Four of these wheels carry and guide the rubber tracks of a 42 kg robot, and two of the four also drive them; 400 a year.

Distances are from the hub flange's face, outward positive. The flange is 54 mm across with a 34 mm nose. A clamp ring's six sleeves, 8 mm across and 4.3 or 8.6 long, stand on it on a 44 mm circle and transmit the torque. The track is 80 wide, centred at −20. Its pitch is 13 mm on a pitch radius of 86.9, its inner face lies 1.5 below that, its teeth are 3 high, and its guide ridge is 7 wide and 6 high. A fixed 53 mm barrel reaches in to −9, and fixed screw heads behind the wheels to −51. On driven wheels another hub, 61 mm across, takes the sleeves' outer half.

Each wheel takes 30 Nm at peak and 475 N of weight, in grit and water.

At 400 a year a mould pays, and glass-filled nylon can form teeth, spokes and hub in one shot. Milled aluminium would mean cutting 42 tooth gaps in every wheel.

The mounting web is 4.3 mm thick, level with the short sleeves, so the screws clamp metal and don't crush nylon. At 30 Nm each sleeve pushes with 30 / 0.022 / 6 = 227 N. Their notches open into the centre bore; closed holes would leave a strip only 0.9 mm thick. So only the outer half of each sleeve has a round wall to bear on, 4 × 4.3 mm, which makes 13.2 MPa, still little for glass-filled nylon.

The ridge runs in a groove 8 wide and 6.3 deep. It is an undercut, so two slides form it, and rim, teeth and spokes are drafted away from it to both sides.

Twenty-four swept spokes, 1.8 mm thick at the edges and about 2.6 in the middle, join rim and hub. At the edges they have 1.6 mm radii at the hub and only 0.8 at the rim, where a thicker corner would sink; the draft takes 0.4 off both toward the middle. Over the middle 12.4 mm the spokes end on the wall under the groove, 2.7 mm further in, where the rim's radii don't reach. Their corners there have 0.5 mm radii of their own, as glass-filled nylon cracks from sharp corners. The wall's two sides still meet spokes and rim in sharp corners, but these run along the pull in both, which doesn't open them.

The model, in build123d:

```python
"""Main wheel. z runs outward from the robot's middle; the hub flange's face is at z = 192."""

from math import cos, pi, radians, sin, tan
from build123d import *

TOOTH_PITCH = 13
WHEEL_TEETH = 42
PITCH_R = WHEEL_TEETH * TOOTH_PITCH / (2 * pi)
BELT_IN = 1.5
TOOTH_HIGH = 3
GUIDE_HIGH = 6
GUIDE_WIDE = 7
TRACK_X = 172
WHEEL_R, RIM_R, HUB_R, SPOKES, SPOKE_SWEEP, SPOKE_THICK, DRAFT = PITCH_R - BELT_IN, 79.6, 31, 24, 20, 1.8, 0.6
GUIDE_FLOOR = WHEEL_R - GUIDE_HIGH - 0.3
WHEEL_BOLT_CIRCLE = 44
FLANGE_FACE = 192
NOSE_D = 34
WEB_THICK = 4.3
SLEEVE_D = 8
WHEEL_WEB = FLANGE_FACE + WEB_THICK
HUB_FILLET, RIM_FILLET = 1.6, 0.8  # at the spokes' ends; more at the rim would make a section that sinks
WALL_FILLET = 0.5  # where the spokes end on the wall under the groove; what the draft leaves in the middle
CUT, CENTRE = Mode.SUBTRACT, [(0, 0)]


def polar(r, angle):
    return r * cos(radians(angle)), r * sin(radians(angle))


def circle_of(count, diameter, start=0):
    return [polar(diameter / 2, start + 360 * k / count) for k in range(count)]


def outline(*corners):
    """A face through corners (x, y) or (x, y, radius)."""
    with BuildSketch() as sketch:
        with BuildLine():
            Polyline([c[:2] for c in corners], close=True)
        make_face()
        for x, y, *radius in corners:
            if radius and radius[0]:
                fillet(sketch.vertices().sort_by_distance((x, y, 0))[0], radius[0])
    return sketch.sketch


def pad(face, z0, z1, on=Plane.XY, mode=Mode.ADD):
    extrude(on.offset(z0) * face, amount=z1 - z0, dir=on.z_dir, mode=mode)


def turn(profile, at=CENTRE, on=Plane.XY, mode=Mode.ADD):
    """Revolves a closed profile of (diameter, z) or (diameter, z, chamfer) about each of the points."""
    points, corners = [Vector(p[0] / 2, 0, p[1]) for p in profile], []
    for k, (point, given) in enumerate(zip(points, profile)):
        beside = points[k - 1], points[(k + 1) % len(points)]
        corners += [point + (p - point).normalized() * given[2] for p in beside] if len(given) > 2 else [point]
    ring = Solid.revolve(Face(Wire.make_polygon(corners)), 360, Axis.Z)
    with Locations(*[on.location * Pos(x, y) for x, y in at]):
        add(ring, mode=mode)


def hole(d, z0, z1, at=CENTRE, on=Plane.XY):
    turn([(0, z0), (d, z0), (d, z1), (0, z1)], at, on, CUT)


def slot(a, b, width):
    with BuildSketch() as sketch:
        SlotCenterPoint(((a[0] + b[0]) / 2, (a[1] + b[1]) / 2), b, width)
    return sketch.sketch


WHEEL_BOLTS = circle_of(6, WHEEL_BOLT_CIRCLE, 90)


def spoked_wheel(z0, z1, parting, face):
    """Rim, teeth and swept spokes, drafted both ways from the guide groove; face is the profile inside the rim."""
    slope, reach = tan(radians(DRAFT)), max(z1 - parting, parting - z0) + 1
    lean, half = reach * slope, GUIDE_WIDE / 2 + 0.5
    rim = lambda z: (2 * (WHEEL_R - abs(z - parting) * slope), z)
    turn([*face, rim(z1), rim(parting + half), (2 * GUIDE_FLOOR, parting + half), (2 * GUIDE_FLOOR, parting - half), rim(parting - half), rim(z0)])
    under, low, high = GUIDE_FLOOR - 2.2, parting - half - 2.2, parting + half + 2.2  # the wall under the groove
    wide, bottom, top = 2 * RIM_R + 2, parting - reach - 1, parting + reach + 1
    with BuildPart(mode=Mode.PRIVATE) as middle:  # as wide as that wall
        turn([(0, low), (wide, low), (wide, high), (0, high)])
    with BuildPart(mode=Mode.PRIVATE) as sides:  # all that lies beside it, joined inside the hub
        turn([(0, bottom), (wide, bottom), (wide, low), (HUB_R, low), (HUB_R, high), (wide, high), (wide, top), (0, top)])
    spoke = Edge.make_three_point_arc(polar(20, 0), polar(50, SPOKE_SWEEP * 0.3), polar(RIM_R + 3, SPOKE_SWEEP * 1.07))
    windows = []  # between two spokes: out to the rim, and out to the wall under the groove
    for end, end_fillet in (RIM_R, RIM_FILLET), (under, WALL_FILLET + lean):
        with BuildSketch() as gaps:
            Circle(end + lean)
            Circle(HUB_R - lean, mode=CUT)
            with PolarLocations(0, 2, 0, 720 / SPOKES):
                SlotArc(spoke, SPOKE_THICK, mode=CUT)
        window = gaps.faces().sort_by(SortBy.AREA)[0]
        for radius, ends in (HUB_FILLET, slice(0, 2)), (end_fillet, slice(-2, None)):
            window = window.fillet_2d(radius, window.vertices().sort_by_distance((0, 0, 0))[ends])
        windows.append(window)
    root = WHEEL_R - TOOTH_HIGH - 0.3 - lean
    tooth_gap = outline((root, -2.3 - lean), (WHEEL_R + 1.5, -4.4 - lean), (WHEEL_R + 1.5, 4.4 + lean), (root, 2.3 + lean))
    for shape, count, spared in (windows[0], SPOKES, middle), (windows[1], SPOKES, sides), (tooth_gap, WHEEL_TEETH, middle):
        lower = extrude(Pos(0, 0, parting - reach) * Rot(0, 0, 90) * shape, amount=reach, dir=(0, 0, 1), taper=DRAFT, mode=Mode.PRIVATE)
        cores = [lower, lower.mirror(Plane.XY.offset(parting))]
        with PolarLocations(0, count):
            add([core - spared.part for core in cores], mode=CUT)


def notched_web(z):
    """The pilot bore, and a notch for each of the clamp ring's sleeves."""
    hole(NOSE_D + 0.2, z, z + WEB_THICK)
    for x, y in WHEEL_BOLTS:
        pad(slot((x / 2, y / 2), (x, y), SLEEVE_D + 0.1), z, z + WEB_THICK, mode=CUT)


with BuildPart() as part:
    inside = 2 * RIM_R + 2
    spoked_wheel(134, 210, TRACK_X, [(inside, 134), (inside - 16, 142), (56, 142), (55, FLANGE_FACE), (0, FLANGE_FACE), (0, WHEEL_WEB), (2 * HUB_R + 1, WHEEL_WEB), (2 * HUB_R + 12, 204), (inside, 210)])
    notched_web(FLANGE_FACE)

result = part.part
```
